This part carries the volume-setting works of a pipette inside its handle and fixes the distance between the plunger's rest and its first stop, in damp rooms at 5 to 40 °C. From the handle's foot, it meets an M19 x 1 tip cone at 10 mm, a 17.8 mm retainer that carries the number rings and latches by two 4 mm arms at 20.8 mm, the rings themselves, 16.4 mm across from 31.5 to 57.4 mm, a 14.4 mm click ring over them with two 3 mm keys, whose 14.2 mm spring bears at 66.5 mm, a 1.5 mm axle for three 7.9 mm pinions 10.8 mm beside the axis, a stop at 92 mm for a rising nut (11.7 mm across, two 3 mm lugs that must not turn), a stop at 94 mm for a descending 11.8 mm sleeve with a 9.3 mm stem through it, a 15.5 mm head and a 15 mm spring that holds it up against the calibration nut, and an M17 x 1 calibration nut from 120.5 mm. The handle's twelve-sided bore is 20 mm across flats under a lip at 125.5 mm, widens 0.55° a side downwards and has two ledges at 121.3 mm. Its 6.4 x 25 mm window is centred at 45.5 mm, a quarter-turn clockwise from the axle as seen from above. On the axle's side a channel, 14.2 mm wide at the foot, opens into the bore; the ejector's pusher slides in it, 14.3 mm from the axis at its foot. Loads are 50 N up from the cone and 35 N down on the stop at 94 mm, and 100,000 are made yearly.

The volume hangs on the 28.5 mm from the flange's underside, where the nut rests, to the calibration nut, where the sleeve rests, so the material must be stiff and take up little water: PBT with 30% glass, injection moulded.

Both ends have internal threads. I keep the bore round throughout, so two cores can unscrew; they meet at a 2 mm flange that forms the stops at 92 and 94 mm. At 35 N its shear is 35/(π x 12 x 2) = 0.5 MPa. Whatever isn't round opens sideways for slides: the lug slots, the pinions' opening, a mask that shows one numeral per ring, and four axle seats. These open to alternate sides and grip the 1.5 mm wire at 1.42 mm.

The handle's bore is drafted, so three crush ribs at each end wedge the body in place, biting 0.12 mm. Two arms at the top carry barbs sloping at 30°. The calibration nut spreads them up the handle's ledges, which draws the body against the lip and pinches the nut's thread.

CAD program (FreeCAD, mm):

```python
"""Inner body."""

import math

import FreeCAD as App
import Part
from FreeCAD import Vector

DRAFT = 0.55
PLAY, FIT = 0.2, 0.1  # running fits between mouldings, and the close ones of guides and drives, on the diameter
LATCH = 0.25
CRUSH, WEDGE = 0.12, 30  # how far a crush rib or wedge bites; slope of a barb that draws tight
BORE_D = 20
LIP = 125.5
LEDGE = 121.3
WINDOW_Z = 45.5
WINDOW = (6.4, 25)
CONE_THREAD = 19
CONE_TOP = 17
PRONG_IN = 14.3
BODY_FOOT, RING_FLOOR, SHOULDER, CLICK_SEAT, FLANGE = 10, 31.5, 58.5, 66.5, (92, 94)
RETAINER_D = 17.8
RETAINER_ARM, RETAINER_CATCH = 4, 20.8
CAL_THREAD = 17
CAL_THREAD_END = 117
ARM_WIDTH, ARM_ROOT, BARB, NOSE_HOLE, GUIDE = 5, 111, 0.8, 9.6, 3
AXLE_X = 10.8
AXLE_D = 1.5
RING_D = 16.4
RING_PITCH = 6.8
BAND = 1.3
LOCK = 1.2
DIGIT_RINGS = 3
UNITS_FOOT = RING_FLOOR + DIGIT_RINGS * RING_PITCH
PINION_GAP = 0.3
PINION_FOOT = RING_FLOOR + RING_PITCH - BAND + PINION_GAP
PINION_ROOM = (PINION_FOOT - PINION_GAP / 2, PINION_FOOT + DIGIT_RINGS * RING_PITCH + PINION_GAP / 2)
AXLE_FOOT = 33
BEARING_R = 2
BEARING_LENGTH = 29.5
CROWN = (9.8, 14.3)

ORIGIN, X, Y, Z = Vector(0, 0, 0), Vector(1, 0, 0), Vector(0, 1, 0), Vector(0, 0, 1)


def taper(length):
    """What draft adds to a diameter over this length."""
    return 2 * length * math.tan(math.radians(DRAFT))


def polygon(points):
    """A flat face from its corners."""
    return Part.Face(Part.makePolygon(points + points[:1]))


def turned(*outline):
    """Revolves an outline about the axis; a corner is (diameter, z)."""
    return polygon([Vector(d / 2, 0, z) for d, z in outline]).revolve(ORIGIN, Z, 360)


def flared(x, z, y, draft):
    """A block between pairs of x, z and y, which widens all round towards +Y."""
    grow = (y[1] - y[0]) * math.tan(math.radians(draft))
    return Part.makeWedge(x[0], y[0], z[0], z[0] - grow, x[0] - grow,
                          x[1], y[1], z[1], z[1] + grow, x[1] + grow)


def both_sides(half):
    """A closed outline from its corners at +Y."""
    return [(x, -y) for x, y in half] + list(half)[::-1]


def bore_half(z):
    """From the axis to a flat of the handle's bore."""
    return (BORE_D + taper(LIP - z)) / 2


def axle_seats():
    """Four seats, open to alternate sides, grip the axle all round: z from, z to, side."""
    (low, high), end = PINION_ROOM, AXLE_FOOT + BEARING_LENGTH
    return [(AXLE_FOOT, (AXLE_FOOT + low) / 2, 1), ((AXLE_FOOT + low) / 2, low + 1, -1), (high - 1, (high + end) / 2, -1), ((high + end) / 2, end, 1)]


BODY_BORE = [(CONE_THREAD, BODY_FOOT), (CONE_THREAD, CONE_TOP + 1.5), (RETAINER_D + 0.3, CONE_TOP + 3), (RETAINER_D, RING_FLOOR), (RING_D + 0.95, RING_FLOOR),
             (RING_D + 0.4, SHOULDER), (CROWN[1] + 1.5, SHOULDER), (CROWN[1] + 0.5, SHOULDER + 0.6), (CROWN[1] + 0.3, CLICK_SEAT), (12.5, CLICK_SEAT), (12, FLANGE[0]),
             (NOSE_HOLE, FLANGE[0]), (NOSE_HOLE, FLANGE[1]), (15.5, FLANGE[1]), (15.95, CAL_THREAD_END - 0.5), (CAL_THREAD, CAL_THREAD_END), (CAL_THREAD, LIP)]

foot_d, top_d = 21.8, BORE_D - PLAY
wedge = [(y, LEDGE - CRUSH + (y - bore_half(LEDGE)) * math.tan(math.radians(WEDGE))) for y in (9, top_d / 2 + BARB)]

body = turned((0, BODY_FOOT), (foot_d, BODY_FOOT), (foot_d, 20), (21, 22), (21, 29), (19.8, AXLE_FOOT - 1), (19.8, SHOULDER + 4), (18, SHOULDER + 6), (18, CLICK_SEAT + 1),
              (16.2, CLICK_SEAT + 3), (16.2, FLANGE[0] - 2), (18.3, FLANGE[0]), (18.3, CAL_THREAD_END - 3), (top_d, CAL_THREAD_END - 1), (top_d, LIP - 0.3), (top_d - 0.4, LIP), (0, LIP))

added = []
for d, z in ((foot_d, BODY_FOOT), (top_d, CAL_THREAD_END - 1)):  # three crush ribs at each end wedge it in the handle's bore
    rib = Part.makeCone(bore_half(z) + CRUSH - d / 2 + 0.6, 0.64, 9, Vector(0.6 - d / 2, 0, z))
    added += [rib.rotated(ORIGIN, Z, angle) for angle in (0, 120, 240)]

# key in the channel, which guides the pusher's foot, with a pad for the gate
key = both_sides([(6, 6.85), (11, 6.5), (PRONG_IN - 0.3, 5.8), (PRONG_IN - 0.3, 1.6), (PRONG_IN + 0.2, 1.3)])
added.append(polygon([Vector(x, y, BODY_FOOT) for x, y in key]).extrude(Vector(0, 0, 3)))

# bearings of the axle
added.append(Part.makeCylinder(BEARING_R, BEARING_LENGTH + 1, Vector(AXLE_X, 0, AXLE_FOOT - 1)))

# barbs: the calibration nut spreads them up the handle's ledges, which draws the body against the lip and pinches the nut's thread
half_width = ARM_WIDTH / 2 - 0.2
barb = polygon([Vector(-half_width, y, z) for y, z in wedge + [(top_d / 2 + BARB, LEDGE + 0.9), (9, LIP)]]).extrude(Vector(2 * half_width, 0, 0))
added += [barb, barb.mirror(ORIGIN, Y)]

body = body.multiFuse(added).removeSplitter()
body = body.cut(turned((0, BODY_FOOT), *BODY_BORE, (0, LIP)))

guide = (GUIDE + FIT) / 2
catch = (RETAINER_ARM + 0.5) / 2
catch_z = RETAINER_CATCH - LATCH
for slot in (
    flared((-guide, guide), (SHOULDER - 1, FLANGE[0]), (5, 12), DRAFT),  # guides of the click ring and the travelling nut
    flared((-catch, catch), (catch_z, catch_z + 3.6), (5, 12), DRAFT),  # catches of the retainer
):
    body = body.cut(slot).cut(slot.mirror(ORIGIN, Y))

# slits beside the snap arms
slit = polygon([Vector(ARM_WIDTH / 2 + x, 6 + y, ARM_ROOT) for x, y in ((0, 0), (0.6, 0), (2, 5), (-0.1, 5))]).extrude(Vector(0, 0, LIP - ARM_ROOT))
slits = [slit, slit.mirror(ORIGIN, Y)]
slits += [s.mirror(ORIGIN, X) for s in slits]
for s in slits:
    body = body.cut(s)

# mask: one numeral of each ring shows, and bars hide the teeth
edges = [WINDOW_Z - WINDOW[1] / 2]
for k in reversed(range(DIGIT_RINGS)):
    z = UNITS_FOOT + 0.4 - k * RING_PITCH
    edges += [z - BAND - LOCK / 2, z + BAND + LOCK / 2]
edges.append(WINDOW_Z + WINDOW[1] / 2)
for low, high in zip(edges[::2], edges[1::2]):
    body = body.cut(flared((-2.4, 2.4), (low, high), (7, 12), 12).mirror(ORIGIN, Y))

# opening for the pinions
opening = flared((6.2, 14.2), PINION_ROOM, (0, 9), DRAFT)
body = body.cut(opening).cut(opening.mirror(ORIGIN, Y))

grip = AXLE_D / 2 - 0.04
for low, high, side in axle_seats():
    left, right = Vector(AXLE_X - grip, 0, low), Vector(AXLE_X + grip, 0, low)
    arc = Part.Arc(left, Vector(AXLE_X, -side * grip, low), right).toShape()
    sides = Part.makePolygon([right, Vector(AXLE_X + grip + 0.1, side * 6, low), Vector(AXLE_X - grip - 0.1, side * 6, low), left])
    seat = Part.Face(Part.Wire([arc] + sides.Edges)).extrude(Vector(0, 0, high - low))
    body = body.cut(seat)

result = body.removeSplitter()
Part.show(result)
```
